A small robot arm starts M30 nuts on anchor bolts, and this part joins its wrist to a bought impact socket. The wrist has a standard flange ISO 9409-1-50-4-M6: a 31.5 mm locating bore, 4 deep, and four M6 threads on a 50 mm circle. The socket has a half-inch square drive and is 95 mm long; a 4 mm pin holds it, 8 mm from its rear face. To reach the farthest anchor, the socket's open end must stand at least 155 mm in front of the flange. The wrist turns it with 13 N·m, for short 34. Two are needed a year, for outdoor work.

Reach decides the length. The socket gives 95 of the 155 mm, so the spindle must bring at least 60; I take 75, which puts the open end at 170.

The shank is 20 mm thick and sees only 22 MPa at 34 N·m. The weak place is the square, 12.6 mm across to slide into the socket: 34,000 / (0.208 × 12.6³) = 82 MPa, and more beside the pin's hole. That, and wear from changing sockets, calls for 42CrMo4, hardened after machining.

The flange is 63 mm across and only 6 thick, since the arm has to carry all of this. A spigot 3 mm long centres it in the wrist's bore, and a 2 mm chamfer fills the corner at the shank's root. The square is 15 mm long, with a 4.2 mm cross hole 8 mm from the shoulder.

Everything round is turned from bar, then the square is milled. The surface is blackened and oiled. Blackening alone hardly keeps rust off outdoors, so the spindle is wiped with oil again at each change of socket and after rain.

CAD program (CadQuery, mm):

```python
"""Nut spindle."""

import cadquery as cq

CLEARANCE = {3: 3.4, 4: 4.5, 5: 5.5, 6: 6.6, 8: 9, 10: 11, 12: 13.5, 16: 17.5, 20: 22}
PILOT = 0.06  # play of a spigot
SPINDLE_BOLTS = (25, 45, 360, 4)  # radius, first angle, sweep, count
SPINDLE_D = 20
SPINDLE_FLANGE_T = 6
SPINDLE_L = 75

SQUARE_DRIVE, SQUARE_L, SOCKET_PIN, SOCKET_PIN_Z = 12.7, 15, 4, 8  # ISO 1174, half inch

SPIGOT_R = (31.5 - PILOT) / 2
FLANGE_R = 63 / 2
SPINDLE_R = SPINDLE_D / 2
SPINDLE_SECTION = [
    (0, -3),
    (SPIGOT_R - 0.5, -3),
    (SPIGOT_R, -2.5),
    (SPIGOT_R, 0),
    (FLANGE_R, 0),
    (FLANGE_R, SPINDLE_FLANGE_T - 1),
    (FLANGE_R - 1, SPINDLE_FLANGE_T),
    (SPINDLE_R + 2, SPINDLE_FLANGE_T),
    (SPINDLE_R, SPINDLE_FLANGE_T + 2),
    (SPINDLE_R, SPINDLE_L - 1),
    (SPINDLE_R - 1, SPINDLE_L),
    (0, SPINDLE_L),
]

spindle = cq.Workplane("XZ").polyline(SPINDLE_SECTION).close().revolve(360, (0, 0), (0, 1))

square = (
    cq.Workplane("XY", origin=(0, 0, SPINDLE_L))
    .rect(SQUARE_DRIVE - 0.1, SQUARE_DRIVE - 0.1)
    .extrude(SQUARE_L)
    .edges("|Z")
    .fillet(1.5)
)

pin_hole = (
    cq.Workplane("YZ", origin=(0, 0, SPINDLE_L + SOCKET_PIN_Z))
    .circle((SOCKET_PIN + 0.2) / 2)
    .extrude(SQUARE_DRIVE, both=True)
)

bolt_holes = (
    cq.Workplane("XY")
    .polarArray(*SPINDLE_BOLTS)
    .circle(CLEARANCE[6] / 2)
    .extrude(SPINDLE_FLANGE_T)
)

result = spindle.union(square).cut(pin_hole).cut(bolt_holes)
```
